This is the middle body of a closed robot servo motor. It holds the stator, joins the two end castings and carries heat away. 4,000 are needed a year.

Positions run rearward from the front joint face.
- Front casting: joint face at 0, spigot 145.95 mm across and 6 mm long with an O-ring.
- Rear casting: joint face at 122 mm, spigot 144.95 mm across and 6 mm long with an O-ring.
- Four M8 screws enter each end, up to 18 mm deep, at (−41, 70) mm from the axis and its quarter turns.
- Stator: steel stack, outside 145.27 mm (+0.065/−0.05), from 11 to 97 mm. It must not turn at 47 N m with the housing at 130 °C.
- Four mounting screws sit on the front casting's joint face, beside this part, at 45 degrees. Their washers reach in to a radius of 77.5 mm. A key must reach the screws from behind.
- Room: 155 mm square. Both joints must keep water out. The motor should be light.

The section can be the same all along, so I extrude it: a barrel of 77 mm radius, which clears the washers, with four ribs 155 mm across flats for the M8 threads. The wall over the stack is 4.5 mm at the corners.

The bore is 145 mm, and the housing is shrunk over the stack at 170 °C. The loosest pair has 0.20 mm of interference. At 130 °C aluminium has outgrown steel by about 0.18 mm, and the rest still gives some 0.5 MPa, or about 200 N m at a friction of 0.15. The tightest pair, 0.355 mm, puts about 170 MPa into an even ring and more into the thin corners, hence 6061-T6.

A step to 144 mm stops the stack at 97 mm. The stack stretches the housing, so the two registers, 146 and 145 mm, are bored to size only with the stator in. Their lead-ins spare the O-rings. The threads are 21 mm deep.

CAD program (build123d, mm):

```python
"""Stator housing. z runs rearward along the axis; the front joint face, from which the brief counts, lies at z = 17."""

import functools
import math
from build123d import *

FLANGE_T = 17
HOUSING_END = 139
HALF = 77.5
BARREL_R = 77
RIB_TIE = 48
RIB_COVER = 45
EDGE_R = 3
QUARTERS = (0, 90, 180, 270)
TIE_AT = (-41, 70)
TIE_TAP = 21
PITCH = {3: 0.5, 4: 0.7, 5: 0.8, 6: 1, 8: 1.25, 10: 1.5, 12: 1.75}
LEAD_IN = 0.5
EDGE_BREAK = 0.3
SPIGOT_L = 6
STATOR_OD = 145
STOP_D = 144  # the step down to it stops the stack
FRONT_REGISTER_D, REAR_REGISTER_D = 146, 145  # for the two spigots; bored to size once the stack has stretched the housing
STACK_Z = 28
LAMINATION_T = 0.5
LAMINATIONS = 172
STACK_L = LAMINATIONS * LAMINATION_T
STACK_END = STACK_Z + STACK_L
BOX_HALF, BOX_KNEE, BOX_END, BOX_END_HALF = 49, -90, -114, 37
BOX_PLAN = ((0, BOX_HALF), (BOX_KNEE, BOX_HALF), (BOX_END, BOX_END_HALF), (BOX_END, -BOX_END_HALF), (BOX_KNEE, -BOX_HALF), (0, -BOX_HALF))


def turn(point, angle):
    """A point of the cross-section, turned about the shaft."""
    c, s = math.cos(math.radians(angle)), math.sin(math.radians(angle))
    return (point[0] * c - point[1] * s, point[0] * s + point[1] * c)


def lean(depth, angle):
    return depth * math.tan(math.radians(angle))


TIES = [turn(TIE_AT, a) for a in QUARTERS]


def at(z):
    return Plane.XY.offset(z)


def section(points):
    """Half a section (radius, z), to be revolved about the shaft; a third number rounds that corner."""
    with BuildSketch(Plane.XZ) as half:
        with BuildLine():
            Polyline(*[point[:2] for point in points], close=True)
        make_face()
        for r, z, radius in (point for point in points if len(point) == 3):
            fillet(half.vertices().sort_by_distance((r, z))[0], radius)
    return half.sketch


def drill_depth(size, thread):
    return thread + 2 * PITCH[size]


def tapped_hole(size, thread, way):
    """A blind thread with its core hole and drill point, from z = 0 toward +z (way 1) or -z (way -1)."""
    core, deep = (size - PITCH[size]) / 2, drill_depth(size, thread)
    with BuildPart() as hole:
        revolve(section([(r, way * z) for r, z in [(0, 0), (size / 2, 0), (size / 2, thread), (core, thread), (core, deep), (0, deep + lean(core, 20))]]), Axis.Z)
    return hole.part


def places(points, z):
    return Locations(*[(x, y, z) for x, y in points])


@functools.cache
def body_outline(box=False, edge=EDGE_R):
    with BuildSketch() as outline:
        Circle(BARREL_R)
        with Locations(*[Rot(0, 0, a) * Pos(-RIB_TIE, 0) for a in QUARTERS]):
            Rectangle(RIB_TIE + RIB_COVER, HALF, align=Align.MIN)
        if box:
            Polygon(*BOX_PLAN, align=None)
        if edge:
            fillet(outline.vertices(), edge)
    return outline.sketch


def register(diameter, bore, mouth, way):
    """Outline of the seat for a spigot, from its mouth to the bore behind it."""
    points = [(diameter / 2 + LEAD_IN, 0), (diameter / 2, 2 * LEAD_IN), (diameter / 2, SPIGOT_L), (bore / 2, SPIGOT_L + 2 * LEAD_IN)]
    return [(r, mouth + way * z) for r, z in points]


FRONT_REGISTER = register(FRONT_REGISTER_D, STATOR_OD, FLANGE_T, 1)
REAR_REGISTER = register(REAR_REGISTER_D, STOP_D, HOUSING_END, -1)
HOUSING_BORE = [*FRONT_REGISTER, (STATOR_OD / 2, STACK_END), (STOP_D / 2, STACK_END), *REAR_REGISTER[::-1]]

with BuildPart() as housing:
    extrude(at(FLANGE_T) * body_outline(), amount=HOUSING_END - FLANGE_T)
    chamfer(housing.edges().filter_by(Plane.XY), EDGE_BREAK)
    revolve(section([(0, FLANGE_T), *HOUSING_BORE, (0, HOUSING_END)]), Axis.Z, mode=Mode.SUBTRACT)
    for z, way in ((FLANGE_T, 1), (HOUSING_END, -1)):
        with places(TIES, z):
            add(tapped_hole(8, TIE_TAP, way), mode=Mode.SUBTRACT)

result = housing.part
```
